An adjustable stop rides on this rod at the back of an air cylinder and limits how far the cylinder extends. Measure from the inner end, which clamps the piston group with 11 kN. The front rod enters there with a 10.985 mm pilot to 13 mm and an M10x1.25 stud to 29 mm, tightened to 20 N m. The rod slides in a 16 mm bush and seal; at full extension their housing ends at 76 mm. The stop has a 16.5 mm bore and, in its outer 12 mm, an M12x1.25 thread. At full stroke its outer end is at 116 mm, and it must screw 20 mm inward from there. A 6 mm lock nut follows it. The stop's blow pulls with about 2.5 kN. We make 20,000 a year and stock no plated bar.

The seal asks for a hard, smooth surface, so the rod is C45, turned, ground to 15.93 mm and chromed to 15.97 mm.

Its thread must carry the nut, the stop's 12 mm of thread and 20 mm of adjustment. With 1 mm to spare that is 39 mm, on a rod 123 mm long. The thread therefore ends in a shoulder at 84 mm, and the stop runs against it after exactly 20 mm. The seal never meets the thread, since the housing ends at 76 mm.

Spanner flats, 14 mm across, take the 20 N m. They lie from 78 to 84 mm, hidden inside the stop and 2 mm short of the housing.

The inner end has an 11 mm pilot bore, 14.5 mm deep, and M10 thread to 32 mm, so the stud can't bottom. The end face bears 11,100 N on 79 mm², or 141 MPa. At the 10.2 mm relief the blow adds only 31 MPa.

CAD program (FreeCAD, mm):

```python
"""Rear rod."""

import FreeCAD as App
import Part
from FreeCAD import Vector
from math import radians, tan

STROKE, ADJUST = 25, 20
BREAK = 0.3
LEAD_L = 1.5  # 30 degree lead-in for the seal
LEAD = LEAD_L * tan(radians(30))
BARREL_L = 74
CAP_T = 30
BOSS_L = 18
SPIGOT_L = 6
SPIGOT_END = -CAP_T - SPIGOT_L
ROD_D = 16
ROD_PLAY, CHROME = 0.03, 0.02  # the rods are ground undersize, to be f7 once plated
END_D = 12
END_EDGE = 1
FLATS, FLATS_L = 14, 6
RELIEF, RELIEF_W = 1.8, 2.5  # thread relief (off the diameter, width)
PILOT_D = 11
STUD_D = 10
SOCKET_PILOT, SOCKET_TAP, SOCKET_CORE, SOCKET_DEPTH = 14.5, 32, 8.8, 35
PISTON_L = 32
PISTON_HUB_L = 3
PISTON_FACE = PISTON_L / 2 - PISTON_HUB_L
SPEAR_FLOOR = 5
BUMPER_T = 5
SLEEVE_L = 35
SLEEVE_THREAD = 12
PAD_T = 5
NUT_T = 6
TAIL = 1
FACE = BARREL_L / 2 + CAP_T
PISTON_AT = -FACE - SPIGOT_END + BUMPER_T + PISTON_FACE
STACK = PISTON_L + 2 * SPEAR_FLOOR
PAD_AT = -FACE - BOSS_L - STROKE
REAR_L = PISTON_AT - STACK / 2 - PAD_AT + PAD_T + SLEEVE_L + NUT_T + TAIL
REAR_THREAD = TAIL + NUT_T + SLEEVE_THREAD + ADJUST
ROD = ROD_D - ROD_PLAY - 2 * CHROME
ROD_FOOT = [(ROD, BREAK), (ROD - 2 * BREAK, 0)]
PILOT_SEAT = [(PILOT_D + 2 * BREAK, 0), (PILOT_D, BREAK * LEAD_L / LEAD), (PILOT_D, SOCKET_PILOT)]


def rod_end(tip, thread):
    """Outline from a rod's tip to the end of the seal lead-in behind its shoulder."""
    return [(END_D - 2 * END_EDGE, tip), (END_D, tip - END_EDGE), (END_D, tip - thread),
            (ROD - 2 * LEAD, tip - thread), (ROD, tip - thread - LEAD_L)]


def revolved(outline, solid=True):
    """An outline of (diameter, z) revolved about z; a solid one is closed along the axis."""
    ends = [(0, outline[-1][1]), (0, outline[0][1])] if solid else []
    points = [Vector(d / 2, 0, z) for d, z in outline + ends]
    face = Part.Face(Part.makePolygon(points + points[:1]))
    return face.revolve(Vector(0, 0, 0), Vector(0, 0, 1), 360)


def ring(d1, d2, z, width):
    return revolved([(d1, z), (d2, z), (d2, z + width), (d1, z + width)], solid=False)


def drilled(d, top, depth):
    """A blind hole toward -z, with the point of a 140 degree drill."""
    return revolved([(0, top), (d, top), (d, top - depth), (0, top - depth - d / 2 * tan(radians(20)))], solid=False)


def spanner_flats(shoulder):
    """What the mill takes off a rod behind its shoulder."""
    return Part.makeCompound([
        Part.makeBox(ROD_D, ROD_D, FLATS_L, Vector(x, -ROD_D / 2, shoulder - FLATS_L))
        for x in (-FLATS / 2 - ROD_D, FLATS / 2)
    ])


rod = revolved(rod_end(REAR_L, REAR_THREAD) + ROD_FOOT + PILOT_SEAT)
rod = rod.cut(ring(ROD_D, END_D - RELIEF, REAR_L - REAR_THREAD, RELIEF_W))
rod = rod.cut(spanner_flats(REAR_L - REAR_THREAD))  # inside the stop, short of the seal's housing
rod = rod.cut(Part.makeCylinder(STUD_D / 2, SOCKET_TAP))
rod = rod.cut(drilled(SOCKET_CORE, 0, SOCKET_DEPTH).rotated(Vector(0, 0, 0), Vector(1, 0, 0), 180))

result = rod
Part.show(result)
```
